One rod carries and guides the blade end of a pneumatic knifeholder's ram. Heights are from the top of the blade carrier's collar, with the ram parked.

The aluminium carrier has a 12 mm bore, 11 mm deep. Two PTFE-lined bushes of 16 mm bore stand at 13 to 33 and at 41.1 to 61.1 mm. At the top, the piston has a 16.2 mm socket from 87 up to its floor at 97 mm. That floor is 6 mm thick, with a 10.5 mm hole for a screw from above.

The ram moves 25.4 mm down and back, many times a shift, unlubricated. A blade force of up to 505 N acts off-centre and puts a couple of 6.1 Nm into the rod. The rod must never work loose from the carrier. A boot keeps out most of the dust. Quantity: 400 a year.

Lined bushes want a hard, smooth shaft, so the rod is C45 steel, turned, induction hardened and ground to 16 f7 at Ra 0.4. The couple bends it with 6,100 / (π x 16³ / 32) = 15 MPa, so strength is not what sets the diameter.

The lower end is a spigot 10 mm long, ground to 12.06 mm for a press fit in the 12 mm bore. A relief of 11.2 mm under the shoulder lets the rod seat square on the collar. Even if the whole couple fell on that relief, it would see 44 MPa.

The body is 97 mm long and meets the floor of the piston's socket. An M10 thread, 17 mm deep and left soft, takes the screw from above. Two flats, 14 mm across, hold the rod against a spanner while that screw is tightened. They lie 1 to 9 mm above the shoulder, below the lower bush even when parked.

The model, in FreeCAD:

```python
"""Guide rod."""

from math import radians, tan

import FreeCAD as App
import Part
from FreeCAD import Vector

POINT = tan(radians(31))  # of a 118 degree drill
PITCH = {10: 1.5}

BLADE_D = 150
NECK_H = 96
DOVE_T = 10
BELLOWS_H = 13
PLATE_T = 5
LOWER_H = 96
GASKET_T = 0.5
AXIS_Z = BLADE_D / 2
DOVE_Z = AXIS_Z + NECK_H
PLATE_Z = DOVE_Z + DOVE_T + BELLOWS_H
LOWER_Z = PLATE_Z + PLATE_T
MOUNT_Z = LOWER_Z + LOWER_H
UPPER_Z = MOUNT_Z + GASKET_T
PISTON_H = 22
ROD_D, ROD_FIT, SPIGOT_D, SPIGOT_FIT, SPIGOT_L, ROD_FLATS = 16, 0.03, 12, 0.06, 10, 14  # f7, for wrapped bushes
SOCKET_H = 10
FOOT_COLLAR = 5.5
ROD_Z = DOVE_Z + DOVE_T + FOOT_COLLAR
ROD_L = UPPER_Z - PISTON_H + SOCKET_H - ROD_Z
ROD_PROFILE = [(0, -SPIGOT_L), (SPIGOT_D / 2 - 0.4, -SPIGOT_L), ((SPIGOT_D + SPIGOT_FIT) / 2, 1.2 - SPIGOT_L),
               ((SPIGOT_D + SPIGOT_FIT) / 2, -1.5), (SPIGOT_D / 2 - 0.4, -1.5), (SPIGOT_D / 2 - 0.4, 0),
               ((ROD_D - ROD_FIT) / 2, 0), ((ROD_D - ROD_FIT) / 2, ROD_L - 1), (ROD_D / 2 - 0.6, ROD_L), (0, ROD_L)]
GUIDE_FLATS = (1, 9)
GUIDE_THREAD = (10, 17)


def turn(profile):
    """Revolves (radius, height) points about the upright axis."""
    points = [Vector(r, 0, z) for r, z in profile]
    face = Part.Face(Part.makePolygon(points + points[:1]))
    return face.revolve(Vector(0, 0, 0), Vector(0, 0, 1), 360)


def tapped(d, depth, top):
    r, core = d / 2, round(d - PITCH[d], 1) / 2
    pilot = depth + 3 * PITCH[d]
    tip = pilot + core * POINT
    return turn([(0, top), (r, top), (r, top - depth), (core, top - depth), (core, top - pilot), (0, top - tip)])


low, high = GUIDE_FLATS
flat_w = ROD_D - ROD_FLATS / 2
flats = [
    Part.makeBox(2 * ROD_D, flat_w, high - low, Vector(-ROD_D, y, low))
    for y in (-ROD_D, ROD_FLATS / 2)
]
thread = tapped(*GUIDE_THREAD, ROD_L)

result = turn(ROD_PROFILE).cut(flats).cut(thread)
Part.show(result)
```
